Nine switches on a laboratory chiller's control panel need a wipeable front that passes on a finger's press. From the middle of this part, x to the right and y up, the keys are at (-67, 31.5), (47, 31.5), (66.5, 31.5), and at y = -18 with x = -38.5, -23.5, -8.5, 17, 32 and 47 mm. Under each is a 13 mm square opening with a 3.5 mm button, whose top stands 0.45 mm above the seating face and travels 0.25 mm at 1.6 N. A display window of 123 x 30 mm at (0, 7) and a 3 mm light pipe at (57.5, 36.5) must stay uncovered. The flat seat lies in a 0.6 mm recess with room from x = -84 to 78.5 and 43.5 mm up and down. Splashes and 70% ethanol are daily. 2,000 a year.

A sheet that seals the openings and still bends a few tenths of a millimetre replaces nine loose caps. I take 0.28 mm PET, which stands ethanol and repeated flexing, and stick it into the recess.

Each key is an embossed pad 10.5 mm square, raised 0.5 mm with 45 degree flanks. Its hollow underside clears the resting button by 0.05 mm, so at nominal size the foil doesn't preload the switch. Switch and moulding can each be 0.1 mm out, which is more than the gap, so the buttons' height must be measured on the first panels and the embossing depth set by it. The pad is 2.5 mm smaller than the opening below, which leaves a 1.25 mm band of flat foil free all round. That band is far too short and stiff to give the 0.3 mm of gap and travel alone, so the pad's top has to dish under the finger too. A flat 0.28 mm foil held round a 13 mm square and pressed in the middle takes about 2.7 N to bend this far, with PET at 4,000 N/mm², and about 1.4 N more to stretch, since it sinks by more than its own thickness. With the switch's 1.6 N, a press needs some 5.7 N.

The pads are formed first in a heated tool, then a router cuts the outline of 153 x 82 mm and the openings. The window opening is 0.15 mm larger on each side than the window, and the lamp hole is 3.1 mm. The full force of a press, dome and foil together, is to be tested.

CAD program (FreeCAD, mm):

```python
"""Key foil, seen from the front. Its middle is at x = 19, y = 98, and z = 0 is its underside."""

import FreeCAD as App
import Part
from FreeCAD import Vector

FOIL = 0.28
KEY_FOIL = ((19, 98), (153, 82))
WINDOW = ((19, 105), (123, 30))
KEY, KEY_RISE = 10.5, 0.5
KEYS = [(x, 129.5) for x in (-48, 66, 85.5)] + [(x + 15 * k, 80) for x in (-19.5, 36) for k in range(3)]
LOCK_LAMP = (76.5, 134.5)
LOCK_LAMP_HOLE = 3.1


def rounded_rectangle(centre, size, radius, z=0):
    x, y = centre
    dx, dy = size[0] / 2, size[1] / 2
    ix, iy = dx - radius, dy - radius
    up = Vector(0, 0, 1)
    return Part.Wire([
        Part.makeLine(Vector(x + dx, y - iy, z), Vector(x + dx, y + iy, z)),
        Part.makeCircle(radius, Vector(x + ix, y + iy, z), up, 0, 90),
        Part.makeLine(Vector(x + ix, y + dy, z), Vector(x - ix, y + dy, z)),
        Part.makeCircle(radius, Vector(x - ix, y + iy, z), up, 90, 180),
        Part.makeLine(Vector(x - dx, y + iy, z), Vector(x - dx, y - iy, z)),
        Part.makeCircle(radius, Vector(x - ix, y - iy, z), up, 180, 270),
        Part.makeLine(Vector(x - ix, y - dy, z), Vector(x + ix, y - dy, z)),
        Part.makeCircle(radius, Vector(x + ix, y - iy, z), up, 270, 360),
    ])


def key_foil_outline():
    outline = Part.Face(rounded_rectangle(*KEY_FOIL, 2.5))
    window = Part.Face(rounded_rectangle(WINDOW[0], [s + 0.3 for s in WINDOW[1]], 1.1))
    lamp = Part.Face(Part.Wire(Part.makeCircle(LOCK_LAMP_HOLE / 2, Vector(*LOCK_LAMP, 0))))
    return outline.cut([window, lamp]).Faces[0]


def key_pads():
    pads = []
    for key in KEYS:
        # 45 degree sides: the top is smaller by the rise all round
        top = KEY - 2 * KEY_RISE
        pads.append(Part.makeLoft([
            rounded_rectangle(key, (KEY, KEY), 1.5),
            rounded_rectangle(key, (top, top), 1.5 - KEY_RISE, KEY_RISE),
        ], True, True))
    return pads


foil = key_foil_outline().extrude(Vector(0, 0, FOIL))
foil = foil.fuse([pad.translated(Vector(0, 0, FOIL)) for pad in key_pads()])
foil = foil.cut(key_pads()).removeSplitter()

result = foil
Part.show(result)
```
